- Last gear of a mopping pad's drive. It turns the pad while the pad rises and falls.
- Heights run upward from the gear case's underside, on the pad's axis.
- Driven by a nylon pinion: module 0.8, 10 teeth, 20°, shift +0.3, from 2.1 to 8, axis 18 mm away; 3.5:1 wanted. Above it, from 8, a wheel of radius 14.5 turns on the same axis.
- Bearings: 13.2 mm hole in the case's floor, 0 to 2; 5.2 mm hole in the cover, 10.5 to 12.5.
- Pad socket below: hexagonal hole, 10.0 across flats at its mouth (-7.9) and 9.7 at its floor (-22). It moves 7 up and 1.3 down.
- A 5.8 mm spring stands on the socket's floor, 24 long when fitted, and pushes against this gear.
- 180 rpm, 0.5 N m at most; greased; 400,000 a year.

The gear must mesh, bear and slide in one piece, so it is moulded in acetal, which slides well and suits the nylon pinion.

It has 35 teeth, shifted -0.3. At 0.5 N m they carry 0.5/0.014 = 36 N, so the face is 4.7 mm wide and the roots are rounded by 0.25. It ends at 7.0, 1 mm under the wheel above. That wheel reaches within 3.5 mm of the axis, so the hub there is only 6.4 mm across.

A 13 mm shoulder runs in the case and a 5 mm journal in the cover.

The hexagon, 9.6 across flats, hangs down to -14.5. With the pad raised, the socket's floor is at -15, 0.5 clear. With the pad at its lowest, 5.3 mm still reaches into it. A 6.7 mm hole up its middle, ending at +2, houses the spring. The web is thinned to 2 mm and the journal cored, to keep the wheel true as it cools.

The part in build123d (millimetres):

```python
"""Mop gear."""

from math import acos, cos, degrees, hypot, pi, radians, sin, tan
from build123d import *

def polar(r, angle, at=(0, 0)):
    return (at[0] + r * cos(radians(angle)), at[1] + r * sin(radians(angle)))


SIDES = (1, -1)
DRAFT, PIN_DRAFT = 0.6, 0.7
PILOT_L = 2.3
STAGES, SHIFT, BACKLASH = [(0.6, 10, 40), (0.7, 11, 40), (0.8, 10, 35)], 0.3, 0.06
CASE_H = 10.5
BOX_H = 12.5
LOW = 2.3
FACE = 3.8
MOP_FACE = 4.7
ROOT_R = 0.25
GEAR_WEB = 2
STUB_D = 5
LIFT = 7
MOP_Z = 40.5
SOCKET_HEX = 9.6
SOCKET_WEB_Z = 18.5
PAD_SPRING_L = 24
PAD_SPRING_D = 5.8


def discs(d, *at):
    with BuildSketch() as s:
        with Locations(*(at or [(0, 0)])):
            Circle(d / 2)
    return s.sketch


def rings(d, bore, *at):
    return discs(d, *at) - discs(bore, *at)


def hexagon(flats):
    with BuildSketch() as s:
        RegularPolygon(flats / 2, 6, major_radius=False)
    return s.sketch


def teeth(module, count, shift, gap_behind=False, root_r=0):
    """Involute wheel, 20 degrees, with a tooth on +x or with a gap on -x."""
    alpha = radians(20)
    base, root, tip = (module * v for v in (count / 2 * cos(alpha), count / 2 - 1.25 + shift, count / 2 + 1 + shift))
    half = lambda r: degrees((pi / 2 + 2 * shift * tan(alpha) - BACKLASH / module) / count + tan(alpha) - alpha - tan(t := acos(min(base / r, 1))) + t)
    foot, pitch = max(base, root), 360 / count
    radii = (foot, foot + 0.4 * (tip - foot), tip)
    edges = []
    for k in range(count):
        a = k * pitch + (180 + pitch / 2) * gap_behind
        for side in SIDES:
            edges.append(Edge.make_three_point_arc(*[polar(r, a + side * half(r)) for r in radii]))
            if foot > root:
                edges.append(Edge.make_line(polar(root, a + side * half(foot)), polar(foot, a + side * half(foot))))
        edges.append(Edge.make_line(polar(tip, a - half(tip)), polar(tip, a + half(tip))))
        edges.append(Edge.make_line(polar(root, a + half(foot)), polar(root, a + pitch - half(foot))))
    face = Face(Wire(edges))
    if root_r:
        face = face.fillet_2d(root_r, [v for v in face.vertices() if hypot(v.X, v.Y) < root + 0.01])
    return Sketch([face if face.normal_at().Z > 0 else -face])


def prism(sketch, z0, z1, draft=None, on=Plane.XY):
    """The sketch drawn from z0 to z1 along the plane's normal. Walls over 3 high lean in on the way."""
    draft = DRAFT * (abs(z1 - z0) > 3.01) if draft is None else draft
    way, solids = Vector(0, 0, 1 if z1 > z0 else -1), []
    for face in sketch.faces():
        solid = Solid.extrude(face.moved(Pos(0, 0, z0)), way * abs(z1 - z0))
        if draft:
            walls = [f for f in solid.faces() if abs(f.normal_at().Z) < 0.5]
            solid = solid.draft(walls, Plane((0, 0, z0), z_dir=way), draft)
        solids.append(solid.moved(on.location))
    return Part(solids)


def pad(sketch, z0, z1, draft=None, on=Plane.XY):
    add(prism(sketch, z0, z1, draft, on))


def pocket(sketch, z0, z1, draft=None, on=Plane.XY):
    add(prism(sketch, z0, z1, draft, on), mode=Mode.SUBTRACT)


def cored(d, points, z0, z1):
    """Deep moulded holes, d across at their mouth z0."""
    pocket(discs(d, *points), z0, z1, PIN_DRAFT)


def wheel_blank(stage, z, face=FACE, root_r=0):
    """A stage's large wheel, its web thinned from both sides."""
    module, _, count = STAGES[stage]
    pad(teeth(module, count, -SHIFT, root_r=root_r), z, z + face, 0)
    web = rings(module * count - 6.5, 14.4 if stage == 2 else 11)
    pocket(web, z, z + (face - GEAR_WEB) / 2)
    pocket(web, z + (face + GEAR_WEB) / 2, z + face)


def cover_stub():
    """The output gear's shoulder and its journal in the cover."""
    pad(discs(6.4), LOW + 1, CASE_H - 0.2)
    pad(discs(STUB_D), CASE_H - 0.2, BOX_H - 0.2)


def output_wheel(face):
    """The last wheel of a drive wheel's or a pad's train; on the cover's side its hub is cored down to the web."""
    wheel_blank(2, LOW, face, ROOT_R)
    pocket(discs(16), LOW + (face + GEAR_WEB) / 2, LOW + face)
    cover_stub()


with BuildPart() as p:
    output_wheel(MOP_FACE)
    pad(discs(13), LOW, 0)
    pad(hexagon(SOCKET_HEX), 0, SOCKET_WEB_Z + LIFT + 0.5 - MOP_Z)
    pocket(discs(PAD_SPRING_D + 0.9), SOCKET_WEB_Z + LIFT - MOP_Z, SOCKET_WEB_Z + PAD_SPRING_L - MOP_Z)
    cored(PILOT_L, [(0, 0)], BOX_H, 5)

result = p.part
```
